Four motors stand in the open back of a robot's elbow. This part closes them in against dust, splashes and knocks, and comes off for service. Origin on the elbow axis: x forward, y left, z up.

- Three motors, 70 mm square, centred at (y, z) = (46, 76), (−37, 172) and (37, 167), reach back to x = −50.
- One motor, 100 mm square and turned 20°, centred at x −63, z −23, reaches y = 119.
- Housing rims lie in the planes y = −82 and x = 97. Clearance holes for M6: at (x, z) = (−106, 186), (−112, 70), (−48, −95) in the first; at (y, z) = (103, −10), (−50, −101) in the second.
- A junction box's 18 mm nose enters at x 42, z 122; its plate's face is at y = 90.
- Castings are not heat-treated.
- 1,000 a year.

The motors fill an uneven space, deep below and shallow above, that meets the housing on two planes. A folded sheet box would need several welded corners. A sand casting in A356 makes it one light piece, and carrying no load it needs no heat treatment.

The wall is 4.5 mm. The upper side lies at y = 88, which clears the nearest motor by 2.3 mm and leaves 2 mm for a gasket under the junction box's plate. Below, a bulge out to y = 128 clears the cross-mounted motor's end by 4.5 mm.

Both rims stop 2 mm short of the housing, room for 3 mm foam squeezed by a third. A steel sleeve 2 mm long round each screw, in a hole in the foam, holds that gap when the screw is tightened. Five M6 threads, 13 mm deep, sit in thickened spots and two round ears, so the screws enter from the housing's side. A 20 mm hole admits the box's nose.

The model, in CadQuery:

```python
"""Housing cover."""

import math
import cadquery as cq

PITCH = {3: 0.5, 4: 0.7, 5: 0.8, 6: 1, 8: 1.25, 10: 1.5, 12: 1.75, 16: 2}
FOAM_GAP = 2
SEAT_3 = -94
UPPER_FACETS = [((0, 88, 0), (0, 1, 0)), ((0, -99, 0), (0, -1, 0)), ((60, 0, 222), (0.05, 0.02, 1)), ((60, 0, 222), (-0.02, 0.03, 1)), ((-56, 0, 220), (-0.2, 0.03, 1)),
                ((-132, 0, 120), (-1, 0.02, 0)), ((0, 0, -32), (0, 0, -1))]
LOWER_FACETS = [((0, 128, 0), (0, 1, 0)), ((22, 128, 0), (0.36, 1, 0)), ((95, 88, 84), (-0.15, 0.6, 1)), ((-138, 0, -12), (-1, 0.02, 0.2)),
                ((-138, 0, -18), (-0.9, 0.02, -0.44)), ((-98, 0, -96), (-0.2, 0.02, -1)), ((10, 0, -116), (0.04, 0.02, -1)), ((134, 0, -60), (1, 0, -0.1)),
                ((108, 0, -112), (0.8, 0, -0.7)),
                ((-136, 76, -14), (-0.9, 0.28, -0.44)), ((-136, 76, -12), (-1, 0.3, 0.2)), ((-98, 76, -94), (-0.2, 0.26, -1))]
UPPER_R, LOWER_R, COVER_WALL, COVER_BEAD = 32, 12, 4.5, (10, 1.5)
SEAM_X = 97
SEAM_Y = -82
COVER_SCREWS, COVER_RIBS, COVER_EARS = [(-106, 186), (-112, 70), (-48, -95)], (135, 180, 259), [(103, -10), (-50, -101)]
BOX_NOSE = (42, 122)


def polar(radius, angle, about=(0, 0)):
    return about[0] + radius * math.cos(math.radians(angle)), about[1] + radius * math.sin(math.radians(angle))


def beyond(point, normal, offset=0):
    """The space on the normal's side of a plane."""
    return cq.Workplane(cq.Plane(point, normal=normal)).workplane(offset=offset).rect(4000, 4000).extrude(2000)


def faceted(facets, radius, wall=0):
    """The body behind a set of facets, with rounded edges; with wall, the room inside it."""
    body = cq.Workplane().box(800, 400, 800)
    for point, normal in facets:
        body = body.cut(beyond(point, normal, -wall))

    def between_facets(e):
        c = e.Center()
        return max(abs(c.x), 2 * abs(c.y), abs(c.z)) < 399.9

    return body.edges().filter(between_facets).fillet(radius - wall)


def tap_drill(d, depth):
    """Diameter and full depth of the hole under a thread."""
    return round(d - PITCH[d] + 0.01, 1), depth + 2 * PITCH[d]


def tapped(d, depth):
    """What a tapped hole takes away, with its mouth at the origin."""
    r = d / 2
    core, full = tap_drill(d, depth)
    point = math.tan(math.radians(31))
    return (
        cq.Workplane("XZ")
        .polyline([(0, 0.5), (r, 0.5), (r, -depth), (core / 2, -depth), (core / 2, -full), (0, -full - point * core / 2)])
        .close()
        .revolve(360, (0, 0), (0, 1))
        .val()
    )


def elbow_skin(wall=0):
    """Housing and cover are both cut from this."""
    return (
        faceted(UPPER_FACETS, UPPER_R, wall)
        .intersect(beyond((-100, 0, -32), (0.9, 0, 0.5), wall))
        .union(faceted(LOWER_FACETS, LOWER_R, wall))
        .cut(beyond((0, SEAT_3, 0), (0, -1, 0)))
    )


def cover_casting():
    room = elbow_skin(COVER_WALL)
    for at, angle in zip(COVER_SCREWS, COVER_RIBS):
        rib = cq.Sketch().push([polar(22, angle, at)]).rect(60, 16, angle).reset().vertices().fillet(7)
        room = room.cut(
            cq.Workplane("XZ", origin=(0, SEAT_3, 0)).placeSketch(rib).extrude(-(SEAM_Y + 22 - SEAT_3))
        )

    bead = faceted(LOWER_FACETS, LOWER_R, -COVER_BEAD[1]).intersect(
        cq.Workplane("YZ", origin=(SEAM_X - FOAM_GAP - 1 - COVER_BEAD[0], 0, 0)).rect(400, 400).extrude(COVER_BEAD[0])
    )
    ears = (
        cq.Workplane("YZ", origin=(SEAM_X - 26, 0, 0))
        .pushPoints(COVER_EARS)
        .circle(10)
        .extrude(36)
        .edges("%CIRCLE")
        .fillet(5)
    )
    behind_seam = (
        cq.Workplane()
        .box(400, 400, 600, centered=False)
        .translate((SEAM_X - FOAM_GAP - 400, SEAM_Y + FOAM_GAP, -250))
    )
    return elbow_skin().union(bead).cut(room).union(ears).intersect(behind_seam)


screw_hole = tapped(6, 13)
rim_screws = (
    cq.Workplane("XZ", origin=(0, SEAM_Y + FOAM_GAP, 0))
    .pushPoints(COVER_SCREWS)
    .eachpoint(lambda loc: screw_hole.moved(loc), True)
)
ear_screws = (
    cq.Workplane("YZ", origin=(SEAM_X - FOAM_GAP, 0, 0))
    .pushPoints(COVER_EARS)
    .eachpoint(lambda loc: screw_hole.moved(loc), True)
)
junction_box_entry = cq.Workplane("XZ", origin=(0, 88.5, 0)).center(*BOX_NOSE).circle(10).extrude(7)

result = cover_casting().cut(rim_screws).cut(ear_screws).cut(junction_box_entry)
```
